- Robot link from shoulder to elbow. Datum: shoulder axis and robot's middle plane; x forward, y left, z up, mm.
- Shoulder drive: 236 spigot, face y −142. 21 M16 in three groups at −90°, 30°, 150°: four on radius 90, 17° apart; three on 63, 24° apart.
- Elbow drive: z 1,280, 236 spigot, face y −166. 33 M12, same groups: six on 78, 15° apart; five on 58, 20° apart.
- Balancer eye, 50 wide, at (−205, −215, −10), on a 50/40 stepped shaft: 38 kN.
- Forearm lugs sweep radii 206–260 about the elbow, out to y −180.
- Rubber stops, two M6 34 apart: x 22 facing back and x 57 facing forward (y −166, z 1,058); x 143 facing forward (y −172, z 680).
- The frame's own rubber stops, just past the ends of travel: one meets the ear's inner cheek (x −196, y −168, z −81) at 65° back, one the front side (y −190, z 110) at 85° forward.
- Calibration pins, 8 mm, with both joints at zero: to the frame at (19, −146, 220), to the forearm at (0, −170, 1,102).
- A 68 mm harness runs through.
- Loads: 12.9 kN m at the shoulder; 5.2 kN at the elbow, acting in plane y 0.
- 1,500 yearly.

The load hangs some 250 mm beside this link, so it twists as well as bends: 5.2 × 0.25 = 1.3 kN m. A closed hollow section resists both. Mine is about 285 mm deep at mid-height, with walls of about 10 mm.

Ductile iron, sand-cast on its side, gives that shape in one piece. Two large openings in the outer side do three jobs: the core stands in them, the harness passes through them, and a wrench reaches the drive screws.

The screws clamp 26 mm of iron at the shoulder and 50 mm at the elbow. At 130 kN each, 21 M16 on a mean radius of 78 mm hold about 32 kN m by friction at 0.15.

The balancer's ear is a fork, so its shaft is held on both sides of the eye. A notch across the inner side clears the forearm's lugs by 6 mm and holds the two elbow stops. Both drive seats are ground after milling.

The part in build123d (millimetres):

```python
"""Lower arm."""

import math
from bisect import bisect
from collections import namedtuple
from functools import cache
from itertools import accumulate
from build123d import *

Holes = namedtuple("Holes", "axis spots mouth end d kind", defaults=["drill"])  # kind: drill, ream, tap, or fine (pitch 1.5)
Seat = namedtuple("Seat", "axis spots mouth floor d land fit lead edge", defaults=[0, False, 0, None])  # a round recess; land: where its floor ends inside; fit: true if bored, or "ground"
Spigot = namedtuple("Spigot", "axis spots mouth floor d land fit lead edge", defaults=[True, 0, None])  # a round outside; land: where its shoulder ends outside
Flat = namedtuple("Flat", "axis circles mouth floor width")  # a faced band inside the hull of some circles
CENTRE = [(0, 0)]
PITCH = {3: 0.5, 4: 0.7, 5: 0.8, 6: 1, 8: 1.25, 10: 1.5, 12: 1.75, 16: 2, 20: 2.5, 24: 3, 27: 2}
FINE_PITCH = 1.5
CLEAR = {3: 3.4, 4: 4.5, 5: 5.5, 6: 6.6, 8: 9, 10: 11, 12: 13.5, 16: 17.5, 24: 30}
STOCK = 3  # machining stock on castings
FIT_LEAD = 1
LEAD_ANGLE = 30


def polar(r, angle, about=(0, 0)):
    return (about[0] + r * math.cos(math.radians(angle)), about[1] + r * math.sin(math.radians(angle)))


def ring(pcd, count, start=0, about=(0, 0)):
    return [polar(pcd / 2, start + 360 * k / count, about) for k in range(count)]


def clusters(start, *rows):
    """Three groups of screws, between a reducer's crankshafts; a row is (radius, count, degrees apart)."""
    return [polar(r, start + 120 * group + step * (k - (count - 1) / 2)) for group in range(3) for r, count, step in rows for k in range(count)]


def corners(u0, u1, v0, v1, r):
    return [(u1 - r, v0 + r, r), (u1 - r, v1 - r, r), (u0 + r, v1 - r, r), (u0 + r, v0 + r, r)]


def square(side, r, about=(0, 0)):
    return corners(about[0] - side / 2, about[0] + side / 2, about[1] - side / 2, about[1] + side / 2, r)


def hull(circles, inset=0):
    """The sketch of a band stretched anticlockwise round circles (u, v, r)."""
    pairs = list(zip(circles, [*circles[1:], circles[0]]))
    normals = [math.degrees(math.atan2(b[1] - a[1], b[0] - a[0]) - math.acos((a[2] - b[2]) / math.dist(a[:2], b[:2]))) for a, b in pairs]
    edges = []
    for k, (a, b) in enumerate(pairs):
        wrap = (normals[k] - normals[k - 1]) % 360
        edges.append(Edge.make_three_point_arc(*[polar(a[2] - inset, normals[k - 1] + wrap * part, a) for part in (0, 0.5, 1)]))
        edges.append(Edge.make_line(polar(a[2] - inset, normals[k], a), polar(b[2] - inset, normals[k], b)))
    return Face(Wire(edges))


def outline(points):
    """The sketch of a polygon; a corner (u, v, r) is rounded."""
    if sum(a[0] * b[1] - a[1] * b[0] for a, b in zip(points, [*points[1:], points[0]])) < 0:
        points = points[::-1]
    with BuildSketch() as shape:
        Polygon(*[p[:2] for p in points], align=None)
        for u, v, r in (p for p in points if len(p) == 3):
            fillet(shape.vertices().sort_by_distance((u, v, 0))[0], r)
    return shape.sketch


LOWER_ARM = 1280
ARM_TOP = (0, LOWER_ARM)
Reducer = namedtuple("Reducer", "carrier body flange front back length case_spots case_screw out_spots out_screw sun planet ratio rated peak kg")
SHOULDER_REDUCER = Reducer(236, 284, 335, 20, 48, 110, ring(306, 32), 12, clusters(90, (90, 4, 17), (63, 3, 24)), 16, 44, 70, 242.73, 4900, 12250, 57)
ELBOW_REDUCER = SHOULDER_REDUCER._replace(out_spots=clusters(90, (78, 6, 15), (58, 5, 20)), out_screw=12, ratio=270.176)
Ring = namedtuple("Ring", "bore outer width")
EYE_BEARING = Ring(40, 80, 23)
EYE_SEAL = Ring(50, 68, 8)


def shifted(spots, to):
    return [(u + to[0], v + to[1]) for u, v in spots]


def flipped(spots):
    return [(u, -v) for u, v in spots]


SYNC_D = 8
ARM_FACE, CASE_FACE, MOTOR_FACE = -142, -94, 16  # across axes 2 and 3
CASE_END = MOTOR_FACE - 45
ELBOW_FACE, ELBOW_CASE, ELBOW_CASE_END = [y - 24 for y in (ARM_FACE, CASE_FACE, CASE_END)]  # the elbow drive stands further out, clear of the forearm's tube
DAMPER_SPOTS = [(0, -17), (0, 17)]
SYNC_2 = (19, 220)
ARM_PARTING, ARM_FLOOR, ELBOW_FLOOR = -240, -168, -216
ARM_ROWS = [(z, -half, half, outer, -148, n, ARM_PARTING) for z, half, outer, n in (
    (0, 163, -372, (2.6, 5)), (60, 162, -374, (2.9, 4.2)), (200, 155, -374, (5, 2.7)), (420, 147, -366, (7, 2.1)),
    (750, 141, -362, (7, 2)), (1080, 135, -362, (7, 2.1)), (1220, 131, -358, (6, 2.6)), (LOWER_ARM, 131, -357, (5, 2.8)))]
ARM_ROOM = [(z, -half, half, outer, inner, n, ARM_PARTING) for z, half, outer, inner, n in (
    (40, 100, -335, -180, (3, 3)), (130, 130, -342, -168, (3.5, 3)), (260, 141, -341, -160, (5, 2.7)), (420, 136, -335, -159, (6.5, 2.3)),
    (750, 131, -333, -158, (6.5, 2.3)), (1060, 125, -332, -158, (6.5, 2.3)), (1160, 114, -322, -166, (4.5, 2.4)), (1245, 88, -298, -180, (3, 2.4)))]
ARM_FLAT = [(-325, -190), (-360, 0, 400), (-358, 180, 900), (-346, 440, 3000), (-344, 1140, 260), (-246, 1425), (-420, 1425), (-420, -190)]
LOW_OPENING, TOP_OPENING = [(0, -8, 130), (0, 70, 88)], [(0, LOWER_ARM, 108), (0, LOWER_ARM - 68, 66)]
EAR_AT, EAR_SLOT = (-205, -10), (-244, -183)
EAR = [(*EAR_AT, 48), (-90, 0, 85)]
EAR_HEEL = (-209, -53)  # on the inner cheek, to meet the frame's rubber stop at full lean back
EAR_FACE, EAR_PAD, EAR_FLOOR = -266, -186, -172
EAR_ROOM = [(-300, 70), (-150, 70, 10), (-136, 20, 60), (-136, -45, 80), (-118, -95, 60), (-125, -170), (-300, -170)]
ARM_PADS = [(0, 1020), (0, 555)]  # for cable clamps
ARM_BOSSES = [[(-22, 278), (-22, 253)], [(56, 248), (56, 223)], [(60, 1048), (60, 1023)], [(48, 745)], [(-62, 192)], [(-28, 1048)]]  # the holes in each boss
ARM_LUG, ARM_SPARES, HUB_SPARE = corners(98, 126, 1137, 1188, 4), [(93, 306), (95, 286)], (116, 98)
SPARE_FACE = -345
DAMPER_AT, DAMPER_FACE = (-172, 680), 143
ELBOW_RELIEF = ELBOW_FACE - 4  # the arm's inner side, where the elbow drive's case screws pass it
NOTCH_SPAN = (1008, 1126)
NOTCH_FLOOR = -186
ELBOW_STOP_AT, ELBOW_STOP_FACES, SYNC_3 = (-166, 1058), (22, 57), (0, -178)  # dampers just past the ends of axis 3
ARM_CUTS = {
    "shoulder rim": Seat("Y", CENTRE, ARM_FACE + 7, ARM_FACE + 4, 280, 230),
    "shoulder seat": Seat("Y", CENTRE, ARM_FACE + 7, ARM_FACE, SHOULDER_REDUCER.carrier, 0, "ground", FIT_LEAD, ARM_FACE + 4),
    "elbow rim": Seat("Y", [ARM_TOP], ELBOW_FACE + 7, ELBOW_FACE + 4, 260, 230),
    "elbow seat": Seat("Y", [ARM_TOP], ELBOW_FACE + 7, ELBOW_FACE, ELBOW_REDUCER.carrier, 0, "ground", FIT_LEAD, ELBOW_FACE + 4),
    "shoulder screw face": Seat("Y", CENTRE, ARM_FLOOR - STOCK, ARM_FLOOR, 206),
    "elbow screw face": Seat("Y", [ARM_TOP], ELBOW_FLOOR - STOCK, ELBOW_FLOOR, 176),
    "ear face": Seat("Y", [EAR_AT], EAR_FACE - STOCK, EAR_FACE, 64),
    "ear bore": Seat("Y", [EAR_AT], EAR_FACE, EAR_PAD, EYE_SEAL.bore, 0, True, FIT_LEAD),
    "ear socket": Seat("Y", [EAR_AT], EAR_PAD, EAR_FLOOR, EYE_BEARING.bore, 0, True),
    "spot faces": Seat("Y", ARM_SPARES, -354, SPARE_FACE, 9)}  # the drill starts square on the arm's sloping edge
ARM_HOLES = {
    "shoulder": Holes("Y", flipped(SHOULDER_REDUCER.out_spots), ARM_FLOOR, ARM_FACE, CLEAR[16]),
    "elbow": Holes("Y", shifted(flipped(ELBOW_REDUCER.out_spots), ARM_TOP), ELBOW_FLOOR, ELBOW_FACE, CLEAR[12]),
    "ear": Holes("Y", [EAR_AT], EAR_FLOOR, -146, 16, "tap"),
    "pads": Holes("Y", [s for at in ARM_PADS for s in shifted([(-16, 0), (16, 0)], at)], -350, -324, 8, "tap"),
    "bosses": Holes("Y", [spot for spots in ARM_BOSSES for spot in spots], -362, -321, 8, "tap"),
    "spares": Holes("Y", ARM_SPARES, SPARE_FACE, SPARE_FACE + 10, 6, "tap"),
    "hub spare": Holes("Y", [HUB_SPARE], -360, -350, 6, "tap"),
    "sync 2": Holes("Y", [SYNC_2], -146, -154, SYNC_D, "ream"),
    "sync 3": Holes("Y", shifted([SYNC_3], ARM_TOP), ELBOW_RELIEF, ELBOW_RELIEF - 10, SYNC_D, "ream"),
    "rear stop": Holes("X", shifted(DAMPER_SPOTS, ELBOW_STOP_AT), ELBOW_STOP_FACES[0], ELBOW_STOP_FACES[0] + 12, 6, "tap"),
    "front stop": Holes("X", shifted(DAMPER_SPOTS, ELBOW_STOP_AT), ELBOW_STOP_FACES[1], ELBOW_STOP_FACES[1] - 12, 6, "tap"),
    "damper": Holes("X", shifted(DAMPER_SPOTS, DAMPER_AT), DAMPER_FACE, DAMPER_FACE - 12, 6, "tap")}


def point(axis, spot, along):
    u, v = spot
    return Vector({"X": (along, u, v), "Y": (u, along, v), "Z": (u, v, along)}[axis])


def plane(axis, along):
    return {"X": Plane.YZ.offset(along), "Y": Plane.XZ.offset(-along), "Z": Plane.XY.offset(along)}[axis]


def facing(axis, spot, along, way=1):
    """A place whose z points along the axis, or against it."""
    return Location(Plane(point(axis, spot, along), x_dir=plane(axis, 0).x_dir, z_dir=point(axis, (0, 0), way)))


def pad(axis, sketch, start, end, mode=Mode.ADD):
    extrude(plane(axis, start) * sketch, abs(end - start), dir=point(axis, (0, 0), end - start).normalized(), mode=mode)


def discs(d, spots=CENTRE):
    with BuildSketch() as circles:
        with Locations(*spots):
            Circle(d / 2)
    return circles.sketch


def boss(axis, d, start, end, spots=CENTRE, mode=Mode.ADD):
    pad(axis, discs(d, spots), start, end, mode)


def drafted(axis, levels, mode=Mode.ADD):
    """Straight slopes through sketches at levels (sketch, along)."""
    loft([plane(axis, along) * sketch for sketch, along in levels], ruled=True, mode=mode)


def revolved(axis, profile, spots):
    """A profile of (diameter, along) or (diameter, along, radius), revolved about each spot."""
    one = Solid.revolve(Plane.XZ * outline([(p[0] / 2, *p[1:]) for p in profile]).face(), 360, Axis.Z)
    return [facing(axis, spot, 0) * one for spot in spots]


def spun(axis, profile, spots=CENTRE, mode=Mode.ADD):
    add(revolved(axis, profile, spots), mode=mode)


def thread_pitch(holes):
    return {"tap": PITCH.get(holes.d), "fine": FINE_PITCH}.get(holes.kind)


def pilot_drill(holes):
    """Diameter and depth of the drill that goes first."""
    depth, pitch = abs(holes.end - holes.mouth), thread_pitch(holes)
    if pitch:
        return round(holes.d - pitch + 0.01, 1), depth + 3 * pitch
    return (round(holes.d) - (0.2 if holes.d < 13 else 0.5), depth + 1) if holes.kind == "ream" else (holes.d, depth + 0.5)


def drill(*tables):
    """Drilled, reamed and tapped holes, with their drill points."""
    cutters = []
    for holes in tables:
        way, (d, depth) = math.copysign(1, holes.end - holes.mouth), pilot_drill(holes)
        thread = [(holes.d, holes.end), (d, holes.end), (d, holes.mouth + way * depth)] if thread_pitch(holes) else [(holes.d, holes.mouth + way * depth)]
        cutters += revolved(holes.axis, [(0, holes.mouth), (holes.d, holes.mouth), *thread, (0, holes.mouth + way * (depth + 0.3 * d))], holes.spots)
    add(cutters, mode=Mode.SUBTRACT)


def led_in(cut):
    """The wall of a seat or spigot as corners (d, along), from its mouth to its floor."""
    if not cut.lead:
        return [(cut.d, cut.mouth), (cut.d, cut.floor)]
    edge = cut.mouth if cut.edge is None else cut.edge
    flared = cut.d + (2 if isinstance(cut, Seat) else -2) * cut.lead * math.tan(math.radians(LEAD_ANGLE))
    return list(dict.fromkeys([(flared, cut.mouth), (flared, edge), (cut.d, edge + math.copysign(cut.lead, cut.floor - cut.mouth)), (cut.d, cut.floor)]))


def machine(*cuts):
    """Faces, spigots and seats."""
    for cut in cuts:
        if isinstance(cut, Flat):
            pad(cut.axis, hull(cut.circles), cut.floor, cut.mouth, Mode.SUBTRACT)
        else:
            beyond = cut.land if isinstance(cut, Spigot) else 0
            spun(cut.axis, [(beyond, cut.mouth), *led_in(cut), (beyond, cut.floor)], cut.spots, Mode.SUBTRACT)


def block(x0, x1, y0, y1, z0, z1, mode=Mode.ADD):
    pad("Z", outline([(x0, y0), (x1, y0), (x1, y1), (x0, y1)]), z0, z1, mode)


def cross_section(x, y0, y1, z0, z1, above, below, mid):
    """A rounded outline across X, widest at mid; above and below say how full its halves are (2 an ellipse, 6 nearly square)."""
    y, half, edges = (y0 + y1) / 2, (y1 - y0) / 2, []
    for high, power in ((z1 - mid, above), (z0 - mid, below)):
        lean = math.tan(math.radians(1.5)) * abs(high)
        turns = [k * math.pi / 400 for k in range(401)]
        rise = [abs(math.sin(t)) ** (2 / power) if 0 < k < 400 else 0 for k, t in enumerate(turns)]
        fine = [(x, y + (half - lean * r) * math.copysign(abs(math.cos(t)) ** (2 / power), math.cos(t)), mid + high * r) for t, r in zip(turns, rise)]
        run = [0, *accumulate(math.dist(a, b) for a, b in zip(fine, fine[1:]))]
        spots = [(bisect(run, s := run[-1] * k / 12) - 1, s) for k in range(1, 12)]
        points = [Vector(fine[0]), *(Vector(fine[i]) + (Vector(fine[i + 1]) - Vector(fine[i])) * ((s - run[i]) / (run[i + 1] - run[i])) for i, s in spots), Vector(fine[-1])]
        ways = [Vector(0, -lean, way * high).normalized() * (run[-1] / 12) for way in (1, -1)]
        edges.append(Edge.make_spline(points, ways, parameters=list(range(13)), scale=False))
    return Wire(edges)


def filled(row):
    n = row[5] if isinstance(row[5], tuple) else (row[5], row[5])
    return (*row[:5], *n, row[6] if len(row) > 6 else (row[3] + row[4]) / 2)


def evenly(rows, count):
    """Rows at even steps, on curves that pass through the given ones without overshoot."""
    steps = [math.hypot(b[0] - a[0], max(abs(v - u) for u, v in zip(a[1:5], b[1:5]))) for a, b in zip(rows, rows[1:])]
    rates = [[(v - u) / h for u, v in zip(a, b)] for a, b, h in zip(rows, rows[1:], steps)]
    slopes = [rates[0], *([2 * p * q / (p + q) if p * q > 0 else 0 for p, q in zip(a, b)] for a, b in zip(rates, rates[1:])), rates[-1]]
    for i in range(count):
        s, k = i * sum(steps) / (count - 1), 0
        while k < len(steps) - 1 and s > steps[k]:
            s, k = s - steps[k], k + 1
        t, h = s / steps[k], steps[k]
        yield [(1 + 2 * t) * (1 - t) ** 2 * a + t * (1 - t) ** 2 * h * p + t * t * (3 - 2 * t) * b + t * t * (t - 1) * h * q for a, b, p, q in zip(rows[k], rows[k + 1], slopes[k], slopes[k + 1])]


UPRIGHT = Plane(origin=(0, 0, 0), x_dir=(0, 0, 1), z_dir=(0, 1, 0))


def flowing(rows, at=Plane.XY, crown=0, count=16):
    """A smooth solid through rows (along, from, to, from, to, fullness); crown rounds its last end over that length."""
    rows = [filled(row) for row in rows]
    if crown:
        x, y0, y1, *rest = rows.pop()
        rows += [(x - crown * (1 - math.sqrt(1 - f * f)), (y0 + y1 - (y1 - y0) * f) / 2, (y0 + y1 + (y1 - y0) * f) / 2, *rest) for f in (1, 0.97, 0.87, 0.7, 0.5, 0.3)]
    return Solid.make_loft([at * cross_section(*row) for row in evenly(rows, count)])


def hub_end(row, way):
    """Half a turn of a link's end section about its joint."""
    half = (UPRIGHT * Face(cross_section(*filled(row)))).split(Plane.YZ)
    return Solid.revolve(half, 180, Axis((0, 0, row[0]), (0, way, 0)))


@cache
def arm_outside():
    with BuildPart() as arm:
        add(flowing(ARM_ROWS, UPRIGHT, count=22))
        add([hub_end(ARM_ROWS[0], 1), hub_end(ARM_ROWS[-1], -1)])
        pad("X", outline(ARM_FLAT), -200, 200, Mode.SUBTRACT)
        spun("Y", [(0, -225), (312, -225), (268, ARM_FACE + 7), (0, ARM_FACE + 7)])
        block(-150, 150, ELBOW_RELIEF, -140, NOTCH_SPAN[1], LOWER_ARM + 150, Mode.SUBTRACT)
        spun("Y", [(0, -226), (256, -226), (252, ELBOW_FACE + 7), (0, ELBOW_FACE + 7)], [ARM_TOP])
        drafted("Y", [(hull(EAR, 2), EAR_FACE - STOCK), (hull(EAR), ARM_PARTING + 0.5), (hull(EAR, 4), -150)])
        spun("Y", [(0, ARM_PARTING), (64, ARM_PARTING), (58, -153), (0, -153)], [EAR_HEEL])
        for x, z in ARM_PADS:
            drafted("Y", [(hull(corners(x - 33, x + 33, z - 19, z + 19, 16), inset), y) for inset, y in ((0, -338), (3, -350))])
        for spots in ARM_BOSSES:
            top = -361 if spots[0][1] < LOWER_ARM / 4 else -348
            drafted("Y", [(hull([(*spot, d / 2) for spot in spots]) if spots[1:] else discs(d, spots), y) for d, y in ((19, top), (23, top + 12))])
        drafted("Y", [(hull(ARM_LUG), -265), (hull(ARM_LUG, 2), -314)])
        pad("X", outline([(NOTCH_FLOOR, NOTCH_SPAN[0], 6), (NOTCH_FLOOR, NOTCH_SPAN[1], 6), (-140, NOTCH_SPAN[1] + 10), (-140, NOTCH_SPAN[0] - 10)]), -150, 150, Mode.SUBTRACT)
        drafted("Y", [(hull(corners(*ELBOW_STOP_FACES, ELBOW_STOP_AT[1] - half, ELBOW_STOP_AT[1] + half, 3)), y) for half, y in ((36, NOTCH_FLOOR - 2), (33, -148))])
        for seat in (ARM_HOLES["sync 2"], ARM_HOLES["sync 3"]):
            drafted("Y", [(hull(square(side, 6, seat.spots[0])), y) for side, y in ((24, NOTCH_FLOOR - 2), (20, seat.mouth))])
        drafted("Y", [(hull(corners(110, DAMPER_FACE, DAMPER_AT[1] - half, DAMPER_AT[1] + half, 3)), y) for half, y in ((38, ARM_PARTING + 0.5), (34, -152))])
    return arm.part


def arm_openings():
    with BuildPart() as openings:
        for opening, floor in ((LOW_OPENING, ARM_FLOOR), (TOP_OPENING, ELBOW_FLOOR)):
            drafted("Y", [(hull(opening, 8), floor - STOCK), (hull(opening, 1), floor - 11), (hull(opening), ARM_PARTING + 2), (hull(opening, 3), -400)])
    return openings.solids()


@cache
def arm_core():
    with BuildPart() as core:
        add(flowing(ARM_ROOM, UPRIGHT, count=18))
        add(arm_openings())
        pad("X", outline([(NOTCH_FLOOR - 16, NOTCH_SPAN[0] - 10, 20), (NOTCH_FLOOR - 16, NOTCH_SPAN[1] + 10, 10), (ELBOW_RELIEF - 14, NOTCH_SPAN[1] + 22, 6), (ELBOW_RELIEF - 14, LOWER_ARM),
                          (-150, LOWER_ARM), (-150, NOTCH_SPAN[0] - 26)]), -150, 150, Mode.SUBTRACT)
        spun("Y", [(0, ELBOW_FLOOR - STOCK), (182, ELBOW_FLOOR - STOCK), (190, -150), (0, -150)], [ARM_TOP], Mode.SUBTRACT)
    return core.part


def ear_core():
    with BuildPart() as core:
        pad("Y", outline(EAR_ROOM), *EAR_SLOT)
        boss("Y", 48, EAR_PAD - 2, EAR_SLOT[1], [EAR_AT], Mode.SUBTRACT)
    return core.part


def arm_casting():
    with BuildPart() as arm:
        add(arm_outside())
        add(arm_core(), mode=Mode.SUBTRACT)
        add(ear_core(), mode=Mode.SUBTRACT)
    return arm.part


with BuildPart() as arm:
    add(arm_casting())
    machine(*ARM_CUTS.values())
    drill(*ARM_HOLES.values())

result = arm.part
```
